The handle ridge of a window cleaning robot has a round recess at its crown, and in the middle of the recess floor is a 6 mm hole left from making the ABS cover; this part hides the hole and finishes the ridge. The flat floor is 39.5 mm across, its sides slope outward at 40 degrees, and the surrounding skin lies 3.7 mm above the floor at the centre, falling to about 2.1 mm at 18.5 mm from the centre along the ridge. It is touched by wet hands and carries no load, and 50,000 are needed a year.

A visible cap with no load calls for ABS, which moulds with a good surface and glues well to a plastic cover. I make it 37 mm across, which leaves 1.25 mm all round on the recess floor, so small errors in placing it do not show as a tight spot.

The top is a shallow dome, 3.9 mm high at the centre and 1.9 mm at the edge. It follows the fall along the ridge roughly: it stands 0.2 mm proud of the skin's line at the crown and about 0.7 mm at 17.5 mm from the centre, just before its edge rounds off. Across the ridge the skin falls only about 0.5 mm over the badge's radius, so there the edge lies about 1.3 mm below it. Underneath it is hollow: the top is 1.4 mm thick at the centre, and the 2.5 mm of space below clears any burr round the hole. A foot 2.5 mm wide runs round the rim and gives about 270 mm² for glue. The outer edge tapers by 0.05 mm so that it leaves the mould.

CAD program (build123d, mm):

```python
"""Badge."""

from build123d import *

BADGE_D = 37

r = BADGE_D / 2
with BuildPart() as badge:
    with BuildSketch(Plane.XZ):
        with BuildLine():
            Polyline((1, 2.5), (0, 2.5), (0, 3.9), (1, 3.9))
            TangentArc((1, 3.9), (r - 1, 2.9), tangent=(1, 0))
            TangentArc((r - 1, 2.9), (r - 0.05, 1.9), tangent=(1, -0.11))
            Polyline((r - 0.05, 1.9), (r, 0), (r - 2.5, 0), (r - 2.6, 1.6))
            TangentArc((1, 2.5), (r - 2.6, 1.6), tangent=(1, 0))
        make_face()
    revolve()

result = badge.part
```
